A ring at each end of a magnet rotor closes the stack of sheets and carries putty for balancing.
- Shaft seat: 48 h6. The ring is pressed on and must stay put while the motor reverses at up to 28.65 N m.
- Rotor core: 86 mm across. The magnets outside it reach a diameter of 95 mm, and their end faces lie beside the ring, so it must not lead their flux away.
- Stator bore: 97 mm; the rotor is pushed through it at assembly.
- The front ring rests on a shaft collar 52 mm across; there is 3.04 mm between that collar and the sheets.
- The putty must not fly off at 3,000 rpm.
- 12,000 a year, two in each motor.

The ring covers part of the magnets' end faces, so ordinary steel would short-circuit their field. Stainless 304 is practically non-magnetic and can be blanked in a compound die.

The outside is 92 mm. That covers the core and most of the magnets' thickness, and leaves 2.5 mm a side to the stator's bore when the rotor is pushed through. The thickness of 3.04 mm fills the space up to the collar.

A blanked edge is too rough for a press fit, so the bore is turned to 47.93 mm, 0.07 mm under the nominal seat. A 0.5 mm chamfer at one end starts it on the shaft.

Ten holes of 6 mm at a radius of 35.5 mm key the putty. It is forced into them, so its hold at 3,000 rpm doesn't depend on sticking to a smooth face.

The model, in CadQuery:

```python
"""Balance ring. Closes the core, and keys the balancing putty in its holes."""

import cadquery as cq

STOCK = 0.5  # chamfer at one end of the bore
POLES = 10
CORE_SEAT = 48
CORE_PRESS = 0.07
RING_D, RING_T, RING_HOLE, RING_HOLE_R = 92, 3.04, 6, 35.5

# The putty is not drawn
ring = (
    cq.Workplane("XY")
    .circle(RING_D / 2)
    .circle((CORE_SEAT - CORE_PRESS) / 2)
    .extrude(RING_T)
    .faces(">Z")
    .edges(cq.selectors.RadiusNthSelector(0))
    .chamfer(STOCK)
    .cut(
        cq.Workplane("XY")
        .polarArray(RING_HOLE_R, 0, 360, POLES)
        .circle(RING_HOLE / 2)
        .extrude(RING_T)
    )
)

result = ring
```
